At each end of a battery row, 40 A must pass from the last cell's aluminium pole, 14 mm across, to a terminal at the same height, 26 mm further out along the row and 16.5 mm nearer its centreline; the arrangement at the other end is the mirror image, and one part should serve both. The terminal is a 14 mm metal seat on which an M6 bolt clamps the part under a copper lug or fuse tag with 4 kN, and its distance from the pole varies by 1 mm each way along the row. From the pole's centre, a barrier stands 11 mm away on the inner side, a circuit board's edge 30 mm toward the centreline and a wall 12.7 mm the other way; the line must be able to find the pole under the part, a nickel sense strip is welded on beside the pole, and 120,000 parts are used a year.

Pole and terminal are level, so a flat L is enough, and turned over it fits the other end. I blank it from 1.52 mm aluminium 1350, which welds to the pole. Only the bolted end is nickel plated, because bare aluminium would corrode against the copper lug. The welded end stays bare.

- Both arms are 20 mm wide. Beside the slot 20.4 mm2 remain, so 40 A gives at most 2.0 A/mm2.
- The slot is 6.6 mm wide and 8.6 mm long. It lets the bolt sit 1 mm either way along the row, so tightening does not pull on the weld.
- On the 14 mm seat, 154 - 47 = 107 mm2 of metal is left round the slot: 4000 / 107 = 37 MPa.
- A 3 mm hole shows the pole's centre to the laser.
- The bar clears the barrier by 1.75 mm and the circuit board by 3.5 mm.

The model, in OpenSCAD:

```openscad
// Output bar. From a row's end pole, at the origin, to its M6 terminal.

$fn = 96;

function spaced(count, pitch) = [for (k = [0 : count - 1]) (k - (count - 1) / 2) * pitch];

CLEAR_M6 = 6.6;
CELLS = 16;
CELL_T = 22;
POLE_Y = 52;
SPACER_FITTED = 1.5;
END_T = 1;
PITCH = CELL_T + SPACER_FITTED;
ROW_L = CELLS * PITCH - SPACER_FITTED + 2 * END_T;
CELL_XS = spaced(CELLS, -PITCH);
WEB_YS = [-50.5, -20.5, 20.5, 50.5];
LINK_SIZE = [42, 22];
LINK_T = 1.52;
SIGHT_D = 3;
BAR_W = 20;
TERMINAL_OUT = 14;
TERMINAL_Y = (WEB_YS[2] + WEB_YS[3]) / 2;
DRIFT = 1;  // the terminal's distance from the pole varies by this much each way along the row
CORNER_R = 3;

x = ROW_L / 2 + TERMINAL_OUT - CELL_XS[0];
y = TERMINAL_Y - POLE_Y;
near = (PITCH - LINK_SIZE[0]) / 2;
half = BAR_W / 2;

// Rounds inner corners first, then outer ones.
module rounded(r) {
    offset(r = r) offset(delta = -r)
        offset(r = -r) offset(delta = r)
            children();
}

module slot(length, d) {
    hull()
        for (side = [-1, 1])
            translate([side * length / 2, 0])
                circle(d = d);
}

module outline() {
    difference() {
        rounded(CORNER_R)
            polygon([
                [near, y - half],
                [x + half, y - half],
                [x + half, y + half],
                [near + BAR_W, y + half],
                [near + BAR_W, LINK_SIZE[1] / 2],
                [near, LINK_SIZE[1] / 2]
            ]);
        circle(d = SIGHT_D);
        translate([x, y])
            slot(2 * DRIFT, CLEAR_M6);
    }
}

linear_extrude(height = LINK_T)
    outline();
```
